Design the pinion on the motor of a flapping drone's gearbox. It sits on a plain 3.17 mm motor shaft that stands 6.5 mm out of the motor's face, with a body plate 7.5 mm from that face. It drives an aluminium wheel of 72 teeth, module 0.5, 20 degrees, profile shift -0.3, on a centre distance of 21 mm; the wheel's teeth lie from 2 to 6 mm off the motor's face. The motor gives 0.10 N m at its peak and turns at up to 13,900 rpm, in grease but open to dust. Ten a year are needed.

The centre distance and the wheel leave 12 teeth. Without shift, 12 teeth at 20 degrees are undercut; they need (17 - 12) / 17 = 0.29, and the 0.3 that matches the wheel is just enough.

The tooth force is only 0.10 / 0.003 = 33 N, but each tooth here meets the wheel six times as often as a wheel tooth does. I therefore hob it from 42CrMo4 and harden it. The bore is ground after hardening to 3.15 mm, a 0.02 mm press on the shaft. Under the teeth 0.95 mm of steel is left, too little for a set screw or a key.

The face is 5.5 mm long. It covers the wheel's 4 mm with 0.5 mm over on one side and 1 mm on the other, and leaves 1 mm to the motor and to the plate.

The model, in OpenSCAD:

```openscad
// Motor pinion. z = 0 is its end toward the plate, 6.5 mm from the motor's face; Z points to the motor.

$fn = 96;
eps = 0.01;

PRESSURE_ANGLE = 20;                            // tooth form
BACKLASH = 0.05;
FINE = 0.5;
FINE_SHIFT = 0.3;
MOTOR_TEETH = 12;
MOTOR_SHAFT = 3.17;
MOTOR_PINION_FACE = 5.5;
PINION_BORE = MOTOR_SHAFT - 0.02;

function polar(r, degrees) = [r * cos(degrees), r * sin(degrees)];

function over_teeth(size, count, shift) = size * (count + 2 + 2 * shift);

// Involute function, in degrees
function involute(a) = tan(a) * 180 / PI - a;

// The face of an involute spur gear, with a tooth on +X.
module teeth(size, count, shift) {
    alpha = PRESSURE_ANGLE;
    pitch = size * count / 2;
    base = pitch * cos(alpha);
    tip = over_teeth(size, count, shift) / 2;
    root = pitch - size * (1.25 - shift);
    thick = size * (PI / 2 + 2 * shift * tan(alpha)) - BACKLASH;
    start = max(base, root);
    step = 360 / count;
    flank_steps = 12;
    root_steps = 4;

    // Half the tooth's angle at radius r
    function half(r) = thick / 2 / pitch * 180 / PI
        + involute(alpha) - involute(acos(min(base / r, 1)));

    radii = [for (i = [0:flank_steps]) start + (tip - start) * i / flank_steps];
    gap = step - 2 * half(start);

    polygon([
        for (k = [0:count - 1])
            let (a = k * step)
            each concat(
                [for (i = [0:flank_steps]) polar(radii[i], a - half(radii[i]))],
                [polar(tip, a)],
                [for (i = [flank_steps:-1:0]) polar(radii[i], a + half(radii[i]))],
                [for (i = [0:root_steps]) polar(root, a + half(start) + gap * i / root_steps)]
            )
    ]);
}

difference() {
    linear_extrude(MOTOR_PINION_FACE)
        teeth(FINE, MOTOR_TEETH, FINE_SHIFT);
    translate([0, 0, -eps])
        cylinder(h = MOTOR_PINION_FACE + 2 * eps, r = PINION_BORE / 2);
}
```
